Two of these lock each drawn-out server rail, facing each other; the second is the same piece turned over. Datum: the pivot, x forward, y up.

- Pivot: a 3.65 mm shoulder with 2.1 mm under its head.
- The pawl stops a block at x −20, y 6.6. The block's face leans 24°, moving towards the pivot as y grows, and ends at y 9.4.
- To free the block, the whole nose must drop below y 6.6.
- A strip's ramp lifts the other end by 3.5 mm, between x 13.9 and 16.3, starting from y −2.2.
- A 0.7 mm spring wire pushes the nose up at (−8.9, 3.2).
- An 8 mm screw head at (−26, 0) must be missed at every angle.

One pawl may take 300 N. It rides over the block at each opening, 2,000 times, in grease. Yearly need: 240,000.

This is a flat two-armed lever, so it is blanked from 1.9 mm 16MnCr5. That leaves 0.2 mm of play under the rivet's head. Case hardening lets the nose ride over the block, and zinc plating follows.

The nose's face leans 24° like the block's. Its normal passes within about 2 mm of the pivot, so a load hardly turns the pawl: friction of 0.1 at worst, with the spring's help, holds it. That has to be tested in grease. The pivot's bearing pressure is 300/(3.65 × 1.9) = 43 MPa.

Lifting the tail 3.5 mm at about 15 mm from the pivot swings the pawl some 13.5°. The nose's top, at y 9.9, then drops below y 6, clear of the block, and still passes the screw head.

A round notch in the lower edge seats the spring wire so that it can't wander. The outline's corners are rounded to 1 mm, for hardening and for riding over the block.

The part in FreeCAD (millimetres):

```python
"""Pawl. Pivot at the origin; the nose holds the stop block, and a release strip lifts the tail."""

import FreeCAD as App
import Part
from FreeCAD import Vector
from math import cos, radians, sin, tan

PAWL_T = 1.9
PAWL_HOLE = 3.8
PAWL_L = 20
NOSE_Y = 9.9
FACE_A = 24
PAWL_TAIL, TAIL_Y = (13.9, 16.3), -2.2
BLOCK_Y = (6.6, 9.4)
WIRE_Y = -9.75
WIRE_LEG = 11.7
WIRE_END = 1.5
LOOP_X, LOOP_R, WIRE_R, WIRE_A = -20, 3.6, 1.2, radians(16)  # from the pawl's pivot
WIRE_TIP = (
    LOOP_X + WIRE_R + WIRE_LEG * cos(WIRE_A) - (LOOP_R + WIRE_R) * sin(WIRE_A),
    WIRE_Y + LOOP_R + WIRE_END + WIRE_LEG * sin(WIRE_A) + (LOOP_R + WIRE_R) * cos(WIRE_A),
)


def face(y):
    return -PAWL_L + (y - BLOCK_Y[0]) * tan(radians(FACE_A)), y


heel, toe = PAWL_TAIL
outline = [face(5.2), (-6.5, 1.3), (-3, -4.3), (2.5, -4.3), (5.5, 2.1), (heel - 2.7, 1.6), (heel, TAIL_Y), (toe, TAIL_Y),
           (toe, 2.4), (heel - 3, 3.7), (2, 4.4), (-16.6, NOSE_Y), face(NOSE_Y)]
points = [Vector(x, y, -PAWL_T / 2) for x, y in outline]
pawl = Part.Face(Part.makePolygon(points + points[:1])).extrude(Vector(0, 0, PAWL_T))
pawl = pawl.makeFillet(1, [e for e in pawl.Edges if e.BoundBox.ZLength > PAWL_T / 2])

pivot = Part.makeCylinder(PAWL_HOLE / 2, 2 * PAWL_T, Vector(0, 0, -PAWL_T))
# seat of the spring
seat = Part.makeCylinder(1.2, 2 * PAWL_T, Vector(WIRE_TIP[0], WIRE_TIP[1] - 1.15, -PAWL_T))

result = pawl.cut(pivot).cut(seat)
Part.show(result)
```
